A floor robot rests its front on one swivelling caster, and this is the roller in it. It turns on a fixed 2 mm steel pin whose axis is 10 mm above the floor, between two cheeks 16.8 mm apart at the pin; the fork's disc is 13.2 mm above the pin. Two ribs hang from the disc ahead of the roller, 3.9 to 5.5 mm to each side of its middle, with their edges 9.9 mm from the pin's axis. The steady load is about 5 N, and 20 N if the whole robot comes down on it. At 0.25 m/s it turns at some 240 rpm, among dust and hair, on hard floors that it must not scratch, and it has to twist on the spot whenever the robot turns. 100,000 a year.

The pin's height fixes the largest radius at 10 mm. The tread is a barrel that falls to 6.6 mm at the ends, so on a hard floor it touches only near the middle and twists with little scrubbing; a plain cylinder would drag along its whole width. The barrel also clears the fork's ribs, by about 0.65 mm, where a plain cylinder of 10 mm radius would strike them.

Injection-moulded PA6 runs dry on steel. The bore is 2.1 mm over the full 16 mm width, so even 20 N gives only 20 / (2 x 16) = 0.6 MPa on the pin. The width leaves 0.4 mm to each cheek. A ring-shaped recess in each end leaves a 1.8 mm web between hub and tread, and takes out about a quarter of the plastic. The tread itself stays some 4.5 mm thick at its middle, as the narrow ends leave no room for a wider core, so it will still sink there as it cools, or hold voids. An even sink of 0.1 mm does no harm: 2 mm from the middle the barrel has already fallen by 0.18 mm, so the roller still runs within that band. An uneven one would make it run out of round, so the first mouldings have to be measured for that.

CAD program (build123d, mm):

```python
"""Caster roller."""

from build123d import *

ROLLER_R = 10
ROLLER_W = 16
PIN_D = 2
SIDES = (1, -1)
CUT = Mode.SUBTRACT


def outline(points, plane=Plane.XY):
    """A closed sketch through the corners (x, y) or (x, y, radius)."""
    with BuildSketch() as sketch:
        with BuildLine():
            Polyline(*[p[:2] for p in points], close=True)
        make_face()
        for x, y, radius in (p for p in points if len(p) > 2 and p[2]):
            fillet(sketch.vertices().sort_by_distance((x, y, 0))[0], radius)
    return plane * sketch.sketch


def turned(profile, start=0, sweep=360):
    """The profile (r, z) revolved about z."""
    return Rot(0, 0, start) * Solid.revolve(outline(profile, Plane.XZ).face(), sweep, Axis.Z)


half, end = ROLLER_W / 2, 6.6
with BuildPart() as roller:
    with BuildSketch(Plane.XZ):
        with BuildLine():
            ThreePointArc((end, -half), (ROLLER_R, 0), (end, half))
            Polyline((end, half), (PIN_D / 2 + 0.05, half), (PIN_D / 2 + 0.05, -half), (end, -half))
        make_face()
    revolve(axis=Axis.Z)
    add([turned([(2.9, side * 0.9), (5.5, side * 0.9), (5.7, side * half), (2.7, side * half)]) for side in SIDES], mode=CUT)

result = roller.part
```
